At the tip of a robot's forearm a wrist drive is bolted to a 4 mm aluminium side sheet, too thin to hold the screws. This part backs it up from inside. Two a year. Datum: the wrist axis.
- The drive's flange, 120 mm across, sits outside. Six M5 screws on a 107 mm circle, the first 30° from the forearm's length, come through the sheet into this part.
- A gearbox neck of 60 mm passes through the middle.
- The gearbox goes in from the forearm's open tip with its 12 mm shaft already sticking out sideways. The sheet has a 16 mm slot for it, from the neck's hole out to the tip.
- Room inside: top and bottom sheets 64 mm either side of the axis; the gearbox's body begins 12 mm behind the sheet.
- Tool and jets pull with 250 N, 0.29 m out from the sheet. The drive's peak torque is 82 N m.
- It is welded to the sheet and painted.

The screws need thread. The tool's pull tilts the flange with 250 × 0.29 = 73 N m, so the worst screw sees 4 × 73 / (6 × 0.107) = 455 N. In soft aluminium I want two diameters of thread, hence a 10 mm plate, tapped through. It is 5052, like the sheet it is welded to.

The outline is rounded to 63.5 mm radius at the tip, 0.5 mm clear of the sheets above and below. It runs 85 mm back toward the elbow, so the weld there lies beyond the flange's edge.

The central hole is 60.6 mm for the neck. A 16 mm slot runs from it out to the tip: without it the projecting shaft could not get in, and the gearbox would have to be taken apart. The slot passes midway between two screws.

The plate is laser-cut, drilled and tapped, and tumbled before welding.

CAD program (CadQuery, mm):

```python
"""Wrist doubler. z is the wrist axis, x points toward the elbow, and the face z = 10 lies on the sheet."""

import cadquery as cq

WRIST_NECK_D = 60
FORE_H = 136
FORE_T = 4
DOUBLER_T, DOUBLER_L, TIP_SLOT = 10, 85, 16  # the slot lets the gearbox's shaft in
WRIST_FLANGE_CIRCLE = 107


def doubler():
    r = FORE_H / 2 - FORE_T - 0.5
    return (
        cq.Workplane("XY")
        .moveTo(0, -r)
        .lineTo(DOUBLER_L, -r)
        .lineTo(DOUBLER_L, r)
        .lineTo(0, r)
        .threePointArc((-r, 0), (0, -r))
        .close()
        .extrude(DOUBLER_T)
    )


def wrist_holes(body, screw_hole):
    return (
        body.faces(">Z")
        .workplane(origin=(0, 0, 0))
        .hole(WRIST_NECK_D + 0.6)
        .faces(">Z")
        .workplane(origin=(0, 0, 0))
        .polarArray(WRIST_FLANGE_CIRCLE / 2, 30, 360, 6)
        .hole(screw_hole)
    )


plate = wrist_holes(doubler(), 5)
tip_slot = (
    cq.Workplane("XY")
    .box(FORE_H, TIP_SLOT, DOUBLER_T, centered=(False, True, False))
    .translate((-FORE_H, 0, 0))
)

result = plate.cut(tip_slot)
```
